Design the carrier for a 110 g camera that reads floor codes from the middle of a warehouse robot. From the lens axis, four M4 pillars stand at x and y = ±30 mm. The camera sits on top: its body is 48 mm square, its ring light is 40 mm across and reaches 10 mm down, and its two M3 threads are at (-20, -20) and (20, 20). Motor encoders end 41 mm from the axis on both sides, in x. The air is dusty and dry, and 1,000 are needed each year.

The load is about 1 N, so a flat piece of 2 mm S235 is ample. It is laser-cut in one operation, without a bend, and zinc plated against rust.

The centre hole is 40.4 mm. It locates the camera by its ring light and lets the light look through, so the two M3 screws only clamp it and keep it from turning, and their holes can be 3.4 mm wide. I make the plate 72 mm square. That leaves 3.75 mm of metal outside each 4.5 mm pillar hole, and 5 mm of air to the encoders. The corners are rounded to 5 mm.

The model, in CadQuery:

```python
"""Camera plate."""

import cadquery as cq

CAMERA_PLATE = 72
CAMERA_POSTS = 60
CAMERA_SCREWS = [(-20, -20), (20, 20)]
THIN = 2  # sheet thickness

plate = (
    cq.Workplane("XY")
    .rect(CAMERA_PLATE, CAMERA_PLATE)
    .extrude(THIN)
    .edges("|Z")
    .fillet(5)
)
posts = (
    cq.Workplane("XY")
    .rarray(CAMERA_POSTS, CAMERA_POSTS, 2, 2)
    .circle(4.5 / 2)
    .extrude(THIN)
)
light = cq.Workplane("XY").circle(40.4 / 2).extrude(THIN)  # pilots the camera's ring light
screws = cq.Workplane("XY").pushPoints(CAMERA_SCREWS).circle(3.4 / 2).extrude(THIN)

result = plate.cut(posts).cut(light).cut(screws)
```
